Batteries rattle sideways in their sheet-metal tray unless something fills the gap. We need a filler for each side wall, 600 a year.

The tray is 264 mm wide inside. Two blocks stand in it, one behind the other, each 260 mm wide give or take 2 mm and 168 mm long, with 7 mm between them. The wall's inner face rises 38 mm above the tray's floor, and its lowest 2 mm is a bend radius. Along the wall, 400 mm is free of nuts and brackets, centred on the pack.

The blocks are lowered in from above by hand. Their lower edges have a 2 mm chamfer. Side forces are small, some 25 N in a curve. The filler must stay on the wall when a block is taken out.

On average the gap is (264 − 260) / 2 = 2 mm a side. With the blocks' tolerance it runs from 1 to 3 mm. A soft foam strip 3 mm thick just touches at the widest gap and can still be squeezed into the narrowest.

It is 30 mm high and is glued from 5 to 35 mm above the floor. That keeps it off the bend, where it would lift, and 3 mm below the wall's edge. A block being lowered still meets its top edge: in the narrowest gap the foam stands 3 − 1 = 2 mm in the way. The block's chamfer just covers that and presses the foam aside, but with nothing to spare: the widest block can catch the strip as soon as it comes down off the middle, and no hand guides it that closely. So a smooth plastic sheet 0.3 mm thick must first be hung over each wall and its strip. The two take up 0.6 mm of the 2 mm that the widest block leaves; it slides down between them, and they are then drawn out upwards.

The length is 336 mm, twice a block's length, so one strip serves both blocks and stays within the free wall. A plain rectangle fits either side and any way round. It is cut from sheet with a steel-rule die.

CAD program (build123d, mm):

```python
"""Tray liner, drawn lying flat: x runs up the wall, y along it, and z = 0 is the glued face. The origin is that face's middle, 20 mm above the tray's floor."""

from build123d import *

BATTERY = (260, 168, 208)
LINER_T = 3


def outline(*corners):
    """A closed outline. A third number breaks that corner: a chamfer if positive, a radius if negative."""
    with BuildSketch() as sketch:
        Polygon(*[corner[:2] for corner in corners], align=None)
        for x, y, size in (corner for corner in corners if len(corner) > 2):
            vertex = sketch.vertices().sort_by_distance((x, y, 0))[0]
            chamfer(vertex, size) if size > 0 else fillet(vertex, -size)
    face = sketch.face()
    return face if face.normal_at().Z > 0 else -face


def oblong(x0, x1, y0, y1, radius=0):
    return outline(*[(*corner, -radius) if radius else corner for corner in ((x0, y0), (x1, y0), (x1, y1), (x0, y1))])


def pad(face, start, end, plane=Plane.XY, mode=Mode.ADD):
    extrude(plane.offset(start) * face, amount=end - start, dir=plane.z_dir, mode=mode)


def block(x0, x1, y0, y1, z0, z1, radius=0, mode=Mode.ADD):
    pad(oblong(x0, x1, y0, y1, radius), z0, z1, mode=mode)


with BuildPart() as foam:
    block(-15, 15, -BATTERY[1], BATTERY[1], 0, LINER_T)

result = foam.part
```
